- Job: the floor of a T-shaped robot body; keeps spray from the drives and electronics. 200 a year.
- Datum: middle of the drive axle; y forward, z up, mm.
- Cross tube: top at z -35, y -78 to 22, 576 long. Eight 4 mm rivets hold this part on it, at x ±120 and ±235, y 5 and -61. A 6 drain hole in its top at x ±52, y 8 lets water through and out below.
- Boom tube: 25 square, along the middle from y 18 to -672, underside at z -32.5.
- Feet standing on the cross tube, each 82 long about y -28, on both sides: x 12.5 to 60.5, 164 to 201, and 265 to 283.
- Upper shell: its skirt hangs outside this part to z -10, with 1.5° draft. The wing's front is at y 40 and the round tail at y -761. 29 screws of 3.5 enter it at z -4, into spring clips of 0.5 sheet on this part's rim.
- Wing-tip seals: soft foam, 8 thick, on end plates at x ±300. This part's edge squeezes it by 3, to x ±295.
- Tail: an 8 spacer passes through at y -688, and at y -712 a turning 10 stem, whose 16 collar goes in from below.
- Sun heats it and the aluminium frame by 30 K. The shells' edges may stray by 1. Water inside must drain, also on hard ground, where the body leans 5° nose down.

A large, shallow tray at 200 a year suits vacuum forming, and ASA stands sunlight. The wall is 2 mm.

The feet must stand metal on metal, so the floor has six windows with 2 mm of room round each foot. They are 86 mm long on a 100 mm tube. The tube runs on 7 mm past each end, but the floor lies flat on only 3 mm of that before it bends up; only behind the two innermost windows does it run level over all 7 mm. The outermost windows also end 3 mm short of the tube's ends. So the sealant has a flat land of 3 mm at the narrowest, or 2 mm if the floor sits 1 mm off, and its bead must fill the wedge under the bends too. The tube itself shuts the openings.

The rim rises to z 2 inside the skirt, with 1.5 mm of play at its top edge for clips and stray. Its 29 screw holes and eight floor holes are 6 mm, so the shell can shift while it is fitted.

From the cross tube to the tail is 684 mm. ASA grows about 70 millionths per kelvin more than aluminium: 684 x 30 x 0.00007 = 1.4 mm. With 1 mm of stray that makes 2.4 mm, so the two tail holes, 14 and 22 mm, have 3 mm all round. Two 6 mm holes drain the belly. With the nose down, water in the wing runs forward instead, and leaves through the two innermost windows and the drain holes in the tube.

The part in build123d (millimetres):

```python
"""Lower shell."""

import math
from functools import cache
from build123d import *

cos = lambda degrees: math.cos(math.radians(degrees))
tan = lambda degrees: math.tan(math.radians(degrees))
DOWN = (Align.CENTER, Align.CENTER, Align.MAX)
SIDES = (-1, 1)  # left, right
SWIVEL_Y = -712
WALL = 2  # as formed
SPAN = 300  # half the wing, to the end plate
TIP_GAP = 5
NOSE_Y = 40
RIM_Z = -10  # lower edge of the upper shell's skirt
SKIRT_TOP, SKIRT_EDGE = 8, 6
SKIRT_DRAFT = 1.5  # small, so that the two rims lap closely
LEDGE = 3.5  # the skirt stands proud of the skin above it
TIP_CHORD_Y = -108  # trailing edge at the wing's tip
POD_OUT, POD_IN = (282, -119), (187, -140)  # rear corners of the bulge over each drive
TRAILING = ((183, -128), (128, -156), (69, -204))  # the swept trailing edge
BOOM_HALF = 69
BOOM_TAPER_Y, BOOM_SIDE_R = -260, 2800
TAIL_Y, TAIL_R = -764, 31
BOOM_DRAFT, BOOM_EDGE = 19, 9
BOOM_TOP = ((-40, 46), (-430, 45), (-770, 17))  # y, z
WING_ROWS = ((0, -236, 48), (69, -204, 48), (128, -156, 47.5), (186, -128, 47), (245, -113, 46), (310, -107, 45))  # x, trailing edge, crown
POD_CROWN = 49
BLEND, ROOT_BLEND = 3, 2  # at the foot of pods, nose, plinth and boss; and where the boom leaves the wing
NOSE_HALF, NOSE_FRONT, NOSE_TOP, NOSE_SLOPE = 62, 30, 53, 4  # the hump that carries the switch
SWITCH_Y = -13
LID_Y, LID_L, LID_W, LID_R = -253, 370, 116, 21
LID_Z0 = 58
LID_WALL, LID_PLAY = 1.9, 1
LID_DRAFT = 3
PLINTH_Z = 71.1
BOSS_D, BOSS_TOP, BOSS_DRAFT = 24, 27, 35  # round the swivel's screw
TAIL_FLOAT = 3  # of both shells round the swivel: 1 for their stray, and 1.4 for 30 K of sun on ASA over aluminium
BELLY_SPACER_D = 8
FLOOR_Z = -35  # underside of the wing, on the cross tube
TRAY_Z, TRAY_EDGE = -14, 5  # underside of the wing behind it
TROUGH_Y, BELLY_Y = -77, -76  # where the floor rises to the rear, and where the belly begins
BELLY = ((-60, -54), (-400, -51), (-728, -38), (-765, -12))  # y, z
BELLY_DRAFT, BELLY_EDGE, BELLY_CORNER = 12, 11, 26
DRAINS_Y, DRAIN_D = (-115, -380), 6
LAP_TOP = 2  # the lower shell's rim reaches this high inside the skirt
LAP_PLAY = 1.5  # at the rim's top edge: 0.5 for a clip's leg, and 1 for the shells' stray; the skirt opens below it, to 2.1 at its own edge
RUN_OUT = 6  # the room inside a shell runs on past its rim
SEAM_Z = -4
FLOAT_HOLE = 6
SEAM_FRONT_X, SEAM_REAR_X = (60, 170, 280), (93, 117, 141, 165, 287)
SEAM_SIDE_Y = (-212, -303, -393, -481, -571, -665)
TUBE_Y = -28
TUBE_W = 100
ROW, FOOT_L = 33, 82  # screws and rivets stand near its walls, in feet that end short of its edges
TUBE_ROWS = (TUBE_Y + ROW, TUBE_Y - ROW)
WINDOW_PLAY = 2  # round each foot in the floor
FLOOR_RIVETS_X = (120, 235)
SPINE = 25
GUSSET_W = 48
BLOCK_FOOT_Y = -688
DRIVE_X = 204
BRACKET_FOOT = 37
BRACKET_NUT = 26  # from the outboard face
PAD_W = 18
PILOT_T = 3
COLLAR_D = 16
SWITCH_SEAT = Location((0, SWITCH_Y, NOSE_TOP), (-NOSE_SLOPE, 0, 0))
BRACKETS_X = (DRIVE_X - PILOT_T, SPAN)  # the outboard faces of the two brackets under a drive


def boom_plan(inset, front):
    """The boom from above, from y = front to its round tail."""
    centre = Vector(BOOM_HALF - BOOM_SIDE_R, BOOM_TAPER_Y)
    tail = Vector(0, TAIL_Y + TAIL_R)
    tail_r = BOOM_SIDE_R - (tail - centre).length
    meet = centre + (tail - centre).normalized() * (BOOM_SIDE_R - inset)
    half = BOOM_HALF - inset
    with BuildSketch() as plan:
        with BuildLine():
            Polyline((half, BOOM_TAPER_Y), (half, front), (-half, front), (-half, BOOM_TAPER_Y))
            RadiusArc((-half, BOOM_TAPER_Y), (-meet.X, meet.Y), inset - BOOM_SIDE_R)
            ThreePointArc((-meet.X, meet.Y), (0, tail.Y - tail_r + inset), (meet.X, meet.Y))
            RadiusArc((meet.X, meet.Y), (half, BOOM_TAPER_Y), inset - BOOM_SIDE_R)
        make_face()
    return plan.sketch


@cache
def skirt_plan(inset):
    """The T from above, at the skirt's lower edge. The wing runs on past its tips, where it is trimmed."""
    with BuildSketch() as plan:
        with BuildLine():
            for s in (1, -1):
                flip = lambda p: (s * p[0], p[1])
                Polyline(*map(flip, [(0, NOSE_Y), (SPAN + 30, NOSE_Y), (SPAN + 30, TIP_CHORD_Y), (POD_OUT[0] + 10, TIP_CHORD_Y), POD_OUT, POD_IN, (TRAILING[0][0] - 8, TRAILING[0][1] - 2)]))
                ThreePointArc(*map(flip, [(TRAILING[0][0] - 8, TRAILING[0][1] - 2), *TRAILING[1:]]))
            Line(TRAILING[2], (-TRAILING[2][0], TRAILING[2][1]))
        make_face()
        add(boom_plan(0, 0))
        fillet([v for v in plan.vertices() if 60 < abs(v.X) < SPAN and -220 < v.Y < -100], 9)
        if inset:
            offset(amount=-inset)
    return plan.sketch


def drafted(plan, z0, z1, angle):
    """A plan at z0, drawn up or down to z1, its sides leaning in by angle."""
    way = 1 if z1 > z0 else -1
    with BuildPart() as prism:
        extrude(Pos(0, 0, z0) * plan, amount=abs(z1 - z0), dir=(0, 0, way))
        draft([f for f in prism.faces() if f.bounding_box().size.Z > 1], Plane((0, 0, z0), z_dir=(0, 0, way)), angle)
    return prism.part


def side_cut(points, far, inset):
    """All that lies beyond a side profile (y, z), up or down to z = far, and inset more."""
    with BuildPart() as cut:
        with BuildSketch(Plane.YZ):
            with BuildLine():
                Polyline(*points, (points[-1][0], far), (points[0][0], far), close=True)
            make_face()
            for (y, z), radius in zip(points[1:-1], (600, 40)):
                fillet(vertices().sort_by_distance((y, z))[0], radius)
            if inset:
                offset(amount=inset)
        extrude(amount=100, both=True)
    return cut.part


def crest(part, above, below=1000):
    """The sharp edges of a part that lie between two heights."""
    sharp = []
    for edge in part.edges():
        box, spot = edge.bounding_box(), edge @ 0.5
        if above < box.min.Z and box.max.Z < below:
            normals = [f.normal_at(spot) for f in part.faces() if any(edge.is_same(e) for e in f.edges())]
            if len(normals) == 2 and normals[0].get_angle(normals[1]) > 15:
                sharp.append(edge)
    return sharp


def arch(poles, inset, plane):
    """A section under a Bezier curve that runs from front to rear, moved in by inset and closed down inside the skirt."""
    curve = Edge.make_bezier(*map(Vector, poles))
    steps = [k / 12 for k in range(13)]
    ways = [curve.derivative_at(t, 1, PositionMode.PARAMETER).normalized() for t in steps]
    spots = [curve.position_at(t) + way.rotate(Axis.Z, 90) * inset for t, way in zip(steps, ways)]
    with BuildSketch(plane) as section:
        with BuildLine():
            add(Edge.make_spline(spots, parameters=steps))
            Polyline(spots[-1], (spots[-1].X, -4.5), (spots[0].X, -4.5), spots[0])
        make_face()
    return section.sketch


def wing_section(x, rear, crown, inset):
    front, rear = NOSE_Y - LEDGE, rear + LEDGE + 1
    poles = [(front, 1), (front - 3.5, crown), (5, crown * 1.3), (-45, crown * 1.02), (rear * 0.74, crown * 0.64), (rear, 1)]
    return arch(poles, inset, Plane.YZ.offset(x))


def pod(inset):
    """The bulge over the right drive."""
    with BuildPart() as bulge:
        rows = []
        for x, rear in (POD_IN, POD_OUT):
            poles = [(20, 0), (14, POD_CROWN), (-30, POD_CROWN * 1.25), (-75, POD_CROWN * 1.05), (rear + 9, POD_CROWN * 0.62), (rear + LEDGE + 1, 0)]
            rows.append(arch(poles, inset, Plane.YZ.offset(x)))
        loft(rows, ruled=True)
        with BuildSketch(Plane.XZ):  # draft of its flanks
            Polygon((POD_IN[0] + 2 + inset, -5), (POD_OUT[0] - 2 - inset, -5), (POD_OUT[0] - 10 - inset, 60), (POD_IN[0] + 20 + inset, 60), align=None)
        extrude(amount=200, both=True, mode=Mode.INTERSECT)
        fillet(bulge.edges().sort_by(SortBy.LENGTH)[-2:], 7 - inset)
    return bulge.part


def blended(base, parts, radius):
    """A body with others joined on, and the hollows between them rounded down to the skirt."""
    with BuildPart() as form:
        add(base)
        for part in parts:
            add(part)
            fillet([edge for edge in form.edges(Select.NEW) if (edge @ 0.5).Z > SKIRT_TOP - WALL], radius)
    return form.part


@cache
def upper_form(inset, foot=RIM_Z):
    """The upper shell as a solid: its outside, or with inset = WALL the room inside it, down to z = foot."""
    with BuildPart() as skirt:
        add(drafted(skirt_plan(inset - (RIM_Z - foot) * tan(SKIRT_DRAFT)), foot, SKIRT_TOP - inset, SKIRT_DRAFT))
        fillet(skirt.edges().group_by(Axis.Z)[-1], SKIRT_EDGE - inset)
    with BuildPart() as boom:
        add(drafted(boom_plan(LEDGE - 1 + inset / cos(BOOM_DRAFT), -45), 1, 52, BOOM_DRAFT))
        add(side_cut(BOOM_TOP, 100, inset), mode=Mode.SUBTRACT)
        fillet(crest(boom.part, 5), BOOM_EDGE - inset)
    with BuildPart() as plinth:
        with BuildSketch(Plane.XY.offset(2)):
            with Locations((0, LID_Y)):
                grow = (LID_Z0 - 2) * tan(LID_DRAFT) - LID_WALL - LID_PLAY - inset
                RectangleRounded(LID_W + 2 * grow, LID_L + 2 * grow, LID_R + grow)
        extrude(amount=PLINTH_Z - inset - 2, taper=LID_DRAFT)
        fillet(plinth.edges().group_by(Axis.Z)[-1], 3.5 - inset)
    with BuildPart() as nose:
        with BuildSketch(Plane.XY.offset(-2)):
            with Locations((0, (NOSE_FRONT - 110) / 2)):
                RectangleRounded(2 * (NOSE_HALF - inset), NOSE_FRONT + 110 - 2 * inset, 24 - inset)
        extrude(amount=72, taper=13)
        split(bisect_by=Plane(SWITCH_SEAT).offset(-inset), keep=Keep.BOTTOM)
        fillet(crest(nose.part, 20), 7 - inset)
    with BuildPart() as boss:
        with Locations((0, SWIVEL_Y, BOSS_TOP - inset)):
            top = BOSS_D / 2 - inset * tan(45 - BOSS_DRAFT / 2)
            Cone(top + 9 * tan(BOSS_DRAFT), top, 9, align=DOWN)
        fillet(boss.edges().filter_by(GeomType.CIRCLE).sort_by(Axis.Z)[-1], 5 - inset)
    with BuildPart() as wing:
        rows = [(-x, rear, crown) for x, rear, crown in WING_ROWS[:0:-1]] + list(WING_ROWS)
        loft([wing_section(*row, inset) for row in rows])
    front = blended(wing.part, [pod(inset), pod(inset).mirror(Plane.YZ), nose.part], BLEND + inset)
    rear = blended(boom.part, [plinth.part, boss.part], BLEND + inset)
    with BuildPart() as form:
        add(blended(front, [rear], ROOT_BLEND + inset / 2))
        add(skirt.part)
    return form.part


def seat(form, start, way):
    """The place on a form that is met from start along way; its z stands square to the skin."""
    spot, normal = min(form.find_intersection_points(Axis(start, way)), key=lambda hit: (hit[0] - Vector(start)).length)
    return Location(Plane(spot, z_dir=normal))


def upright(place):
    """A place on a steep wall, turned so that its y points up."""
    out = Plane(place).z_dir
    return Location(Plane(place.position, x_dir=Vector(0, 0, 1).cross(out), z_dir=out))


@cache
def seam_screws():
    rays = [((0, -900, SEAM_Z), (0, 1, 0))]
    for s in SIDES:
        rays += [((s * x, 200, SEAM_Z), (0, -1, 0)) for x in SEAM_FRONT_X]
        rays += [((s * x, -300, SEAM_Z), (0, 1, 0)) for x in SEAM_REAR_X]
        rays += [((s * 200, y, SEAM_Z), (-s, 0, 0)) for y in SEAM_SIDE_Y]
    return [seat(upper_form(0), *ray) for ray in rays]


@cache
def seam_clips():
    """On the lower shell's rim, each in line with its screw."""
    return [upright(seat(lower_form(0), place.position, -Plane(place).z_dir)) for place in seam_screws()]


def drill(holes, depth):
    """Cutters for holes (place, diameter), which reach depth to each side."""
    return [place * Cylinder(d / 2, 2 * depth, mode=Mode.PRIVATE) for place, d in holes]


@cache
def lower_form(inset, top=LAP_TOP):
    """The lower shell as a solid: its outside, or with inset = WALL the room inside it, up to z = top."""
    rim = WALL + LAP_PLAY + (LAP_TOP - RIM_Z) * tan(SKIRT_DRAFT) + inset
    with BuildPart() as tray:
        add(drafted(skirt_plan(rim - (top - LAP_TOP) * tan(SKIRT_DRAFT)), top, TRAY_Z + inset, SKIRT_DRAFT))
        fillet(tray.edges().group_by(Axis.Z)[0], TRAY_EDGE - inset)
    with BuildPart() as trough:  # under the wing, down to the cross tube
        with BuildSketch(Plane.YZ):
            with BuildLine():
                FilletPolyline((NOSE_Y - 6, -5), (NOSE_Y - 6.5, -20), (TUBE_Y + TUBE_W / 2, FLOOR_Z), (TROUGH_Y, FLOOR_Z), (TIP_CHORD_Y + 6, -14), (TIP_CHORD_Y + 5.5, -5), radius=8)
                Line((TIP_CHORD_Y + 5.5, -5), (NOSE_Y - 6, -5))
            make_face()
            if inset:
                offset(amount=-inset, kind=Kind.INTERSECTION)
        extrude(amount=SPAN + 25, both=True)
    with BuildSketch() as keel:
        add(boom_plan(6 + inset / cos(BELLY_DRAFT), BELLY_Y + 2 - inset / cos(BELLY_DRAFT)))
        fillet(keel.vertices().group_by(Axis.Y)[-1], BELLY_CORNER - inset / cos(BELLY_DRAFT))
    with BuildPart() as belly:
        add(drafted(keel.sketch, -6, -60, BELLY_DRAFT))
        add(side_cut(BELLY, -100, inset), mode=Mode.SUBTRACT)
        fillet(crest(belly.part, -100, -9), BELLY_EDGE - inset)
    with BuildPart() as throat:  # under the boom tube, the floor runs level into the belly
        with BuildSketch(Plane.XY.offset(FLOOR_Z + inset)):
            with Locations((0, BELLY_Y)):
                grow = -inset * tan(45 / 2)
                RectangleRounded(2 * (BOOM_HALF + grow), 2 * (BELLY_CORNER + grow), BELLY_EDGE + grow)
        extrude(amount=RIM_Z - FLOOR_Z - inset, taper=-45)
    with BuildPart() as form:
        add([tray.part, trough.part, belly.part, throat.part])
    return form.part


def floor_rivets():
    return [(s * x, y) for s in SIDES for x in FLOOR_RIVETS_X for y in TUBE_ROWS]


def belly(y):
    return seat(lower_form(0), (0, y, -200), (0, 0, 1))


def floor_windows():
    """Gussets, motor brackets and pads stand on the cross tube itself: (x, y, width, length) of a window round each. All lie within the tube's top, which shuts them."""
    feet = ((SPINE / 2 + GUSSET_W / 2, GUSSET_W), (BRACKETS_X[0] - BRACKET_FOOT / 2, BRACKET_FOOT), (SPAN - BRACKET_NUT, PAD_W))
    return [(s * x, TUBE_Y, width + 2 * WINDOW_PLAY, FOOT_L + 2 * WINDOW_PLAY) for s in SIDES for x, width in feet]


def lower_shell_holes():
    floating = seam_clips() + [Location((x, y, FLOOR_Z), (180, 0, 0)) for x, y in floor_rivets()]
    tail = [(belly(y), d + 2 * TAIL_FLOAT) for y, d in ((BLOCK_FOOT_Y, BELLY_SPACER_D), (SWIVEL_Y, COLLAR_D))]
    return [(place, FLOAT_HOLE) for place in floating] + [(belly(y), DRAIN_D) for y in DRAINS_Y] + tail


with BuildPart() as shell:
    add(lower_form(0))
    add(lower_form(WALL, LAP_TOP + RUN_OUT), mode=Mode.SUBTRACT)
    Box(2 * (SPAN - TIP_GAP), 2000, 400, mode=Mode.INTERSECT)
    with BuildSketch(Plane.XY.offset(FLOOR_Z)):
        for x, y, width, length in floor_windows():
            with Locations((x, y)):
                RectangleRounded(width, length, 3.5)
    extrude(amount=2 * WALL, mode=Mode.SUBTRACT)
    add(drill(lower_shell_holes(), WALL + 1.5), mode=Mode.SUBTRACT)

result = shell.part
```
